- This cover shuts the service opening in the sole of a saw box. The sole stands on the ground while a tree is felled.
- Datum: the saw's axis; x runs along the parked saw bar.
- The opening is the outline of a band round three circles: radius 136 mm at (0, 0), 77 mm at (180, 0) and 48 mm at (194, 136).
- The sole is 12 mm thick and has at least 40 mm of flat steel round the opening.
- Inside, the highest bolt heads stay 19 mm below the sole's inner face.
- Load: the head's 1,550 kg may rest on one stone, about 40 mm across, under the middle.
- It comes off whenever the saw unit or the bar is changed.
- Mud, grit, frost; 60 a year.

One stone under 1,550 kg is the hard case. For an 8 mm plate held over a 272 mm opening, the bending stress is about 3 × 15,200 / (2π × 8²) × (1 + 1.3 × ln(136 / 20)) = 400 MPa. S355 would stay bent. Wear steel of 450 HB yields above 1,000 MPa and also stands the grinding of grit.

The cover lies on the outside of the sole, so the ground presses it on and its screws carry little. It follows the opening with a 32 mm lap, inside the 40 mm of flat steel available.

Six M8 screws sit in the middle of the lap. Their heads are countersunk, so stones can't shear or wear them off.

A flat laser-cut plate needs no forming. Its edges are broken by 0.5 mm, because it is handled at each change of saw or bar.

The part in CadQuery (millimetres):

```python
"""Saw hatch. The saw's axis lies at SAW_AT, and the parked bar points BAR_STOWED degrees from x toward y.
z = 0 is the face on the sole; z runs outward, to the ground."""

import math
import cadquery as cq

CLEARANCE = {5: 5.5, 6: 6.6, 8: 9, 10: 11, 12: 13.5, 16: 17.5, 20: 22}
EDGE_BREAK = 0.5  # ground on the open cut edges of large plates; small ones are tumbled
HATCH_T, HATCH_LAP = 8, 32
SAW_AT, BAR_STOWED = (-715, -950), 47
SAW_FLANGE = 260
FEED_CLOCK = 35
FEED_D = 60
FEED_REACH = 262
HOLDER_W = 110
HOLDER_REACH = 225


def polar(at, r, angle):
    return at[0] + r * math.cos(math.radians(angle)), at[1] + r * math.sin(math.radians(angle))


def wrap(*discs):
    """The outline of a taut band round discs (x, y, r), anticlockwise."""
    spans = []
    for (*a, ra), (*b, rb) in zip(discs, discs[1:] + discs[:1]):
        way = math.degrees(math.atan2(b[1] - a[1], b[0] - a[0]) + math.asin((ra - rb) / math.dist(a, b)))
        spans.append((polar(a, ra, way - 90), polar(b, rb, way - 90)))
    outline = cq.Workplane("XY").moveTo(*spans[0][0])
    for (_, end), (following, _) in zip(spans, spans[1:] + spans[:1]):
        outline = outline.lineTo(*end).tangentArcPoint(following, relative=False)
    return outline.close()


def saw_spot(r, angle):
    """The x and y of a place that is given by its distance from the saw's axis and its angle from the parked bar."""
    return polar(SAW_AT, r, BAR_STOWED + angle)


HATCH = [
    (*SAW_AT, SAW_FLANGE / 2 + 6),
    (*saw_spot(HOLDER_REACH - 45, 0), HOLDER_W / 2 + 22),
    (*saw_spot(FEED_REACH - 25, FEED_CLOCK), FEED_D / 2 + 18),
]
HATCH_SPOTS = [
    polar(HATCH[k][:2], HATCH[k][2] + HATCH_LAP / 2, a)
    for k, a in ((0, 175), (0, 245), (0, 315), (1, 335), (1, 50), (2, 140))
]

result = (
    wrap(*((x, y, r + HATCH_LAP) for x, y, r in HATCH))
    .extrude(HATCH_T)
    .faces("|Z")
    .edges()
    .chamfer(EDGE_BREAK)
    .faces(">Z")
    .workplane(origin=(0, 0, HATCH_T))
    .pushPoints(HATCH_SPOTS)
    .cskHole(CLEARANCE[8], 2.24 * 8, 90)
)
```
